- Covers the front and top of a charging dock's left shoulder, between mast and side panel.
- Datum: the dock's middle, the floor, and the front face of its tube frame.
- Sideways: mast's outer face at 148 mm, side panel's inner face at 281 mm.
- Heights: a cabinet rail ends at 425 mm, the frame's tubes under the top at 593 mm (an upright, 40 mm wide, along the side panel) and 590 mm (a strut, 30 mm deep, along the front); the side and back panels end at 598 mm, and the top should be level with them.
- Depth: the back panel's inner face is 120 mm behind the front face.
- The frame has 3.8 mm pilot holes in its front for 4.8 mm tapping screws: 261 mm out and 465 mm up, and 210 mm out and 575 mm up.
- Gets bumped and wiped down; must come off with a screwdriver. 1,000 a year.

Front and top are two flat faces at a right angle, so one bend makes the part and leaves no seam on the edge that people touch. It is 1.5 mm DC01, which folds cleanly at a 2 mm inside radius, laser cut and powder coated.

It is 132 mm wide, with 0.5 mm to spare at the mast and at the side panel for coating and tube tolerance. The front runs from 427 mm, 2 mm above the rail, up to 598 mm, level with the panels. The top reaches back 119.5 mm and stops 0.5 mm short of the back panel.

The top needs a rest under its back edge. With only the bend to hold it, and its underside 3.5 mm above the upright, 50 N on the back edge presses it down that far, and someone who leans on the back corner by the mast bends it for good. So the frame's designer is asked for a second strut: 30 mm square tube with 2 mm walls, 93 mm long, welded along the back from mast to upright with its top at 593 mm, and with no weld bead on top, which would hold the cover up. The cover relies on it: until the frame has this strut, the top is too weak for its place.

After coating, a self-adhesive rubber strip, 20 mm wide and 3 mm thick, goes under the top along the whole back edge. It lands on that strut and crosses the side walls of the upright, which is an open tube: its 2 mm walls are too thin to stick a strip to, so the strip is stuck to the cover. The 0.5 mm left beneath it lets the cover slide on and off from the front.

Between the front face and the strip, 101 mm of the top lies free. A palm 80 mm square that leans there with 250 N bends it with 125 x (50.5 - 20) = 3,810 N mm. An 80 mm width of the sheet has a section modulus of 80 x 1.5² / 6 = 30 mm³, so the stress is 127 N/mm²; even soft DC01 holds to 140.

Two 6 mm holes take the 4.8 mm screws with some play, so the cover can be lined up before tightening. Both are in the front face, where a screwdriver reaches them straight on. Water on the top finds no screw hole, but it can seep through the 0.5 mm gaps at the mast, the side panel and the back panel: a damp cloth is fine, a hose is not.

CAD program (OpenSCAD, mm):

```openscad
// Left shoulder. x = 0 is the dock's middle and z = 0 the floor; the tube frame's front face is at y = 507, and y grows toward the back.

$fn = 96;
eps = 0.01;

// faces of the tube frame
DOCK_FRONT = 507;
DOCK_BACK = 627;
DOCK_X = 281;
TUBE = 30;
LEG_W = 40;
SKIN_T = 1.5;
SKIN_R = 2;
MAST_X = 133;
SHOULDER_Z = 598;
LEG_X = DOCK_X - LEG_W / 2;
STRUT_Z = 575;
STRUT_SCREW_X = 210;
WAIST_Z = 425;
UPPER_SCREWS = [[LEG_X, 465], [STRUT_SCREW_X, STRUT_Z]];

inner = MAST_X + TUBE / 2 + 0.5;

// Points of an arc around a centre, from one angle to another.
function arc(centre, r, from, to, steps = $fn / 4) =
    [for (i = [0:steps])
        let (a = from + (to - from) * i / steps)
        centre + r * [cos(a), sin(a)]];

// The section of bent sheet: up the front, round the bend and back along the top.
module folded(front, bottom, back, top, thickness, radius) {
    bend = [front + thickness + radius, top - thickness - radius];
    polygon(concat(
        [[front, bottom]],
        arc(bend, radius + thickness, 180, 90),
        [[back, top], [back, top - thickness]],
        arc(bend, radius, 90, 180),
        [[front + thickness, bottom]]
    ));
}

// Not modelled: the rubber strip, 20 wide and 3 thick, stuck under the top's back edge, and the back strut asked for in the frame, top at z = 593, on which it lands
difference() {
    translate([inner, 0, 0])
        rotate([90, 0, 90])
            linear_extrude(DOCK_X - 0.5 - inner)
                folded(DOCK_FRONT - SKIN_T, WAIST_Z + 2, DOCK_BACK - 0.5, SHOULDER_Z, SKIN_T, SKIN_R);
    for (p = UPPER_SCREWS)
        translate([p[0], DOCK_FRONT + eps, p[1]])
            rotate([90, 0, 0])
                cylinder(d = 6, h = SKIN_T + 2 * eps);
}
```
